Push-down catch that holds a sliding water tank in the rear of a floor robot. Origin: the axis of a post in the tank, on its pocket's floor; y to the rear, z up, mm.
- Pocket: x ±21.3, from y -5.8 to the tank's curved rear face at y 15. That face has a radius of 172 about the robot's centre.
- Side grooves: 2 deep and 2.5 wide, at y 9.1.
- Post: 7.4 across, 14 high. A washer on its top, 9 across, is the upper stop.
- Two coil springs, 7.4 across, stand at x ±11.5, y 0. They are 12 high when the catch is up, and push with 1.3 N each.
- Robot: a roof at z 19, with a slot 14 wide from y 3.3 to 7.3. The tank slides in toward -y and must click in by itself.
- A finger presses it down by 2.5.
- Load: the robot lifted by its tank, 35 N. Wet hands. 100,000 a year.

The catch slides on the tank's plastic with no grease, often wet, so it is moulded in acetal.

- The hook rises 1.4 into the slot. Pressed down by 2.5, it clears the roof by 1.1. Its leading side is a 45 degree ramp, which dips the catch as the tank goes in; its rear side is upright and holds.
- At 35 N the hook, 12 wide and 2.05 thick, bends with 35 x 1.5 = 53 N mm, or about 6 MPa.
- The finger presses a ledge in a recess that is open to the rear. The ledge's underside starts 2.5 above the pocket's floor, so the floor is the lower stop.
- A sleeve with an 8.0 bore runs loosely on the post. Tongues 2 thick in the side grooves keep the catch from tilting when it is pressed off centre.
- Two small rings under the upper plate centre the springs.
- The rear face follows the tank's curve.

The model, in CadQuery:

```python
"""Tank latch. Pressed down by its ledge, it frees its hook from the chassis.

Drawn in its place in the robot: the origin is the robot's centre on the floor, and the brief's origin, the post's foot, lies at (0, 157.4, 28)."""

from math import radians, tan
import cadquery as cq

SIDES = (1, -1)
WALL = 2
TOP = 77
TOP_R, FLARE = 171, 2.4  # the side wall widens downward
HEIGHT = 97
TANK_Z1 = 46.4
CHANNEL_X, CHANNEL_Z, LATCH_POST, LATCH_Z, LATCH_TRAVEL = 21.3, 28, (0, 157.4), 40, 2.5
DUCT_Y = 146
BRIDGE_Y = (DUCT_Y + 0.4, 151.6)  # front and rear of the tank's wall ahead of the pocket
LATCH_BACK, LATCH_GUIDE_Y = 162.2, 166.5
LATCH_SPRINGS = [(side * 11.5, LATCH_POST[1]) for side in SIDES]
LATCH_POST_D = 7.4


def wall_r(z):
    """Radius of the side wall at a height."""
    return TOP_R + (TOP - z) * tan(radians(FLARE))


def pad(x0, x1, y0, y1, z0, z1, r=0, draft=1):
    """Extrudes a rectangle from z0 to z1, up or down; it narrows by the draft on the way."""
    outline = cq.Sketch().rect(x1 - x0, y1 - y0)
    if r:
        outline = outline.vertices().fillet(r)
    solid = cq.Workplane("XY").placeSketch(outline).extrude(abs(z1 - z0), taper=draft)
    if z1 < z0:
        solid = solid.mirror("XY")
    return solid.translate(((x0 + x1) / 2, (y0 + y1) / 2, z0))


def spun(*corners):
    """Revolves corners (r, z) about z."""
    return cq.Workplane("XZ").polyline(corners).close().revolve(360, (0, 0, 0), (0, 1, 0))


def boss(d, z0, z1, at, draft=1):
    end_r = d / 2 - abs(z1 - z0) * tan(radians(draft))
    return spun((0, z0), (d / 2, z0), (end_r, z1), (0, z1)).translate((*at, 0))


def wall_cone(inset, z0=0, z1=HEIGHT):
    """All that lies inside the side wall's outer face, less an inset."""
    return spun((0, z0), (wall_r(z0) - inset, z0), (wall_r(z1) - inset, z1), (0, z1))


half, ledge, top, back = CHANNEL_X - 0.6, CHANNEL_Z + LATCH_TRAVEL + 1, TANK_Z1 - 0.2, LATCH_BACK

hook = (
    cq.Workplane("YZ")
    .polyline([
        (back + 0.15, top - 1),
        (back + 2.2, top - 1),
        (back + 2.2, top + 2.2),
        (back + 1.9, top + 2.2),
        (back + 0.15, top + 0.4),
    ])
    .close()
    .extrude(6, both=True)
)

result = (
    pad(-half, half, back, 180, ledge - 1, top, draft=0.5)
    # tongues guide it beside the finger
    .union(pad(-half - 2, half + 2, LATCH_GUIDE_Y - 1, LATCH_GUIDE_Y + 1, ledge - 1, top, draft=0.5))
    .intersect(wall_cone(0.4))
    .cut(pad(WALL - half, half - WALL, back + 2.2, 190, top, ledge + WALL, r=1))
    .cut(pad(WALL - half, half - WALL, back + WALL, 169.5, ledge - 1, ledge + 0.2, r=1))
    # a loose sleeve keeps it on the post, between its two springs
    .union(pad(-16, 16, BRIDGE_Y[1] + 0.7, back + 1, LATCH_Z, LATCH_Z + WALL, r=1, draft=0))
    .union(pad(-16, 16, back - 0.2, back + 1.5, LATCH_Z, ledge - 1))
    .union(boss(10.4, LATCH_Z, ledge - 1, LATCH_POST, 0.5))
)
for x, y in LATCH_SPRINGS:
    ring = spun((1.7, LATCH_Z), (3, LATCH_Z), (2.9, LATCH_Z - 2), (1.8, LATCH_Z - 2))
    result = result.union(ring.translate((x, y, 0)))
result = result.union(hook).cut(boss(LATCH_POST_D + 0.6, ledge - 1, LATCH_Z + WALL, LATCH_POST, 0.5))
```
